Each robot has two of these: they carry the wet cleaning pads and come off by hand for washing, so plan on 60,000 a year.

Heights are above the floor, radii from the spindle's axis. The pad is 124 mm across and 4 thick, with a stretchy hole of 31.6 mm, and grips a self-adhesive ring of hook tape, 116 x 98 mm, on this part's underside. The spindle's head is magnetic steel, 11.2 mm across, with its lower face at 9; a hexagon socket, 7 mm across flats and 5 deep, opens there. A magnet of 4 x 2 mm is to hold this part up.

Water drips from above at radii of 38 and 43 mm and must reach the pad. The spindle presses with 5 N, turns at 180 rpm with up to 0.5 N m, and rises 8 mm over carpet. Outside radius 11 the robot's underside lies at 15.4, and nothing may touch it.

Lifting sets the height: 15.4 - 8 leaves 7.4 mm above the floor outside the hub. The plate is 2.5 mm thick over the 4 mm pad, and a low rim brings it to 7, which keeps 0.4 mm clear when raised.

It is moulded in ABS, which doesn't mind water. The windows, the plate's edge and the magnet's pocket are drawn straight, though, and would drag in the mould: they must get 0.6 degrees of draft too, the pocket widening toward its mouth. That moves no wall by more than about 0.03 mm. A hexagon of 6.9 mm plugs into the spindle with 0.05 mm of play a side and carries the torque: 0.5 N m gives about 9 MPa of shear. The magnet sits in its tip against the socket's floor, where it also takes the 5 N, and the disc pulls off straight down. The shoulder round the hexagon stays 0.1 mm clear of the spindle's head.

Six windows between radii of 27 and 48 mm let both drips through; each spans 42 degrees, so 70% of the turn is open. The hook tape lies outside them, on an unbroken ring. Underneath, a collar of 32 mm stretches the pad's hole slightly and centres the pad. It ends 1.5 mm above the floor.

The model, in CadQuery:

```python
"""Mop disc."""

import math
import cadquery as cq

DRAFT = 0.6  # degrees, on the hexagon and the cored hole under it
PAD_T = 4
DISC_D = 118
DISC_T = 2.5
HEX_AF = 7
SPINDLE_Z = (9, 58)
LEAN = math.tan(math.radians(DRAFT))


def polar(r, angle):
    return r * math.cos(math.radians(angle)), r * math.sin(math.radians(angle))


SOCKET_DEPTH = 5


def make_mop_disc():
    """Water drips through its windows onto the pad."""
    top, seat, tip = PAD_T + DISC_T, SPINDLE_Z[0] - 0.1, SPINDLE_Z[0] + SOCKET_DEPTH
    mop = (
        cq.Workplane("XZ")
        .polyline([(0, seat - 1.2), (1.8, seat - 1.2), (4, top - 1.8), (14, PAD_T), (14.1, 1.5), (16, 1.5), (16.1, PAD_T), (DISC_D / 2, PAD_T),
                   (DISC_D / 2, top + 0.5), (DISC_D / 2 - 2, top + 0.5), (DISC_D / 2 - 2.5, top), (8, top), (5.6, seat), (0, seat)])
        .close()
        .revolve(360, (0, 0), (0, 1))
    )
    hexagon = (
        cq.Workplane("XY", origin=(0, 0, seat))
        .polygon(6, 2 * (HEX_AF - 0.1) / math.sqrt(3))
        .extrude(tip - 0.05 - seat, taper=DRAFT)
    )
    mop = mop.union(hexagon)

    pin = cq.Workplane("XY", origin=(0, 0, tip - 2)).circle(4.05 / 2).extrude(2)
    core_h = tip - 3.2 - (seat - 1.2)
    core = cq.Solid.makeCone(2.8 / 2 + LEAN * core_h, 2.8 / 2, core_h, cq.Vector(0, 0, seat - 1.2))
    mop = mop.cut(pin).cut(cq.Workplane(obj=core))

    window = (
        cq.Workplane("XY", origin=(0, 0, PAD_T))
        .moveTo(*polar(27, 90 - 21))
        .threePointArc(polar(27, 90), polar(27, 90 + 21))
        .lineTo(*polar(48, 90 + 21))
        .threePointArc(polar(48, 90), polar(48, 90 - 21))
        .close()
        .extrude(DISC_T)
    )
    for k in range(6):
        mop = mop.cut(window.rotate((0, 0, 0), (0, 0, 1), 60 * k))
    return mop


result = make_mop_disc()
```
